This is the fixed half of the cable gland on a washdown motor, 1,000 a year, exposed to hot jets and caustic. Heights count from the housing's flat: below it lies a tapped M20 × 1.5 hole through a wall 6 mm thick at its thinnest, and on it a seal ring, 31 mm inside and 37.5 mm outside, to be held at 1.25 mm. From above come a 14 mm cable, whose 12 mm braid ends at 3 mm; a sprung contact ring for a 16 mm bore at 3 to 10 mm; a rubber insert whose cone widens from 16 to 21 mm between 10 and 16 mm; and a cap nut, M26 × 1.5 and 35.5 mm across, which comes down to 7 mm and is tightened with 8 N m, while the body itself has to hold at 20 N m.

The body must be turned hard into the housing, yet spanner flats on its foot would hold dirt. I put the hexagon inside: a socket of 12.1 mm, broached through the bore, takes a 12 mm key from above. Its corners leave 1.9 mm of wall at the thread's undercut.

The rest is turned from 316 in two settings and polished. A step 31 mm across lands on the flat and holds the foot 1.25 mm above it, so metal takes the torque and the seal gets a fixed squeeze. The foot is 37.5 mm wide, with a rounded shoulder that falls away from the nut.

Inside, a 12.3 mm bore passes the cores, with chamfered ends. Above it follow the 16 mm bore for the contact ring, which earths the braid, and the cone that closes the rubber on the cable. The upper thread ends at 16 mm, level with the cone's mouth.

The part in OpenSCAD (millimetres):

```openscad
// Gland body.

$fn = 96;
eps = 0.01;

RELIEF_DEPTH = 1.1;  // under the major radius of a male fine thread
GLAND_THREAD = 20;  // M20 x 1.5, EN 60423
GLAND_D = 37.5;
GLAND_SEAL_GAP = 1.25;
GLAND_FOOT_H = 5;
GLAND_BODY_H = 7;
NUT_D = 35.5;
GLAND_THREAD_L = 7.5;
GLAND_STOP_D = 31;
NUT_THREAD = 26;
GLAND_SPIGOT_H = 16;
GLAND_RELIEF = 2.5;
GLAND_BORE = 12.3;
SHIELD_BORE = 16;
SHIELD_Z = 3;
CONE_D = 21;
CONE_Z = 10;
GLAND_SOCKET = 12.1;  // a 12 mm hexagon key sets the body with 20 N m, and the nut takes 8
GLAND_SINK = 1.2;
SHOULDER_R = 2;
SHOULDER_ANGLE = atan2((GLAND_D - NUT_D) / 2, GLAND_BODY_H - GLAND_FOOT_H);

GLAND_FOOT = [
    [GLAND_THREAD / 2 - 1, -GLAND_THREAD_L],
    [GLAND_THREAD / 2, 1 - GLAND_THREAD_L],
    [GLAND_THREAD / 2, -GLAND_RELIEF],
    [GLAND_THREAD / 2 - RELIEF_DEPTH, -GLAND_RELIEF],
    [GLAND_THREAD / 2 - RELIEF_DEPTH, 0],
    [GLAND_STOP_D / 2, 0],
    [GLAND_STOP_D / 2, GLAND_SEAL_GAP],
    [GLAND_D / 2, GLAND_SEAL_GAP]
];

// The rounded corner between the foot and the tapered shoulder
GLAND_SHOULDER = [
    for (i = [0:8])
        let (a = SHOULDER_ANGLE * i / 8)
        [GLAND_D / 2 - SHOULDER_R + SHOULDER_R * cos(a),
         GLAND_FOOT_H - SHOULDER_R * tan(SHOULDER_ANGLE / 2) + SHOULDER_R * sin(a)]
];

GLAND_TOP = [
    [NUT_D / 2, GLAND_BODY_H],
    [NUT_THREAD / 2 - RELIEF_DEPTH, GLAND_BODY_H],
    [NUT_THREAD / 2 - RELIEF_DEPTH, GLAND_BODY_H + GLAND_RELIEF],
    [NUT_THREAD / 2, GLAND_BODY_H + GLAND_RELIEF],
    [NUT_THREAD / 2, GLAND_SPIGOT_H - 1],
    [NUT_THREAD / 2 - 1, GLAND_SPIGOT_H]
];

GLAND_INSIDE = [
    [CONE_D / 2, GLAND_SPIGOT_H],
    [SHIELD_BORE / 2, CONE_Z],
    [SHIELD_BORE / 2, SHIELD_Z],
    [GLAND_BORE / 2 + GLAND_SINK, SHIELD_Z],
    [GLAND_BORE / 2, SHIELD_Z - GLAND_SINK],
    [GLAND_BORE / 2, GLAND_SINK - GLAND_THREAD_L],
    [GLAND_BORE / 2 + GLAND_SINK, -GLAND_THREAD_L]
];

module half_section() {
    polygon(concat(GLAND_FOOT, GLAND_SHOULDER, GLAND_TOP, GLAND_INSIDE));
}

module socket() {
    translate([0, 0, -GLAND_THREAD_L - eps])
        cylinder(h = SHIELD_Z + GLAND_THREAD_L + eps, r = GLAND_SOCKET / 2 / cos(30), $fn = 6);
}

difference() {
    rotate_extrude() half_section();
    socket();
}
```
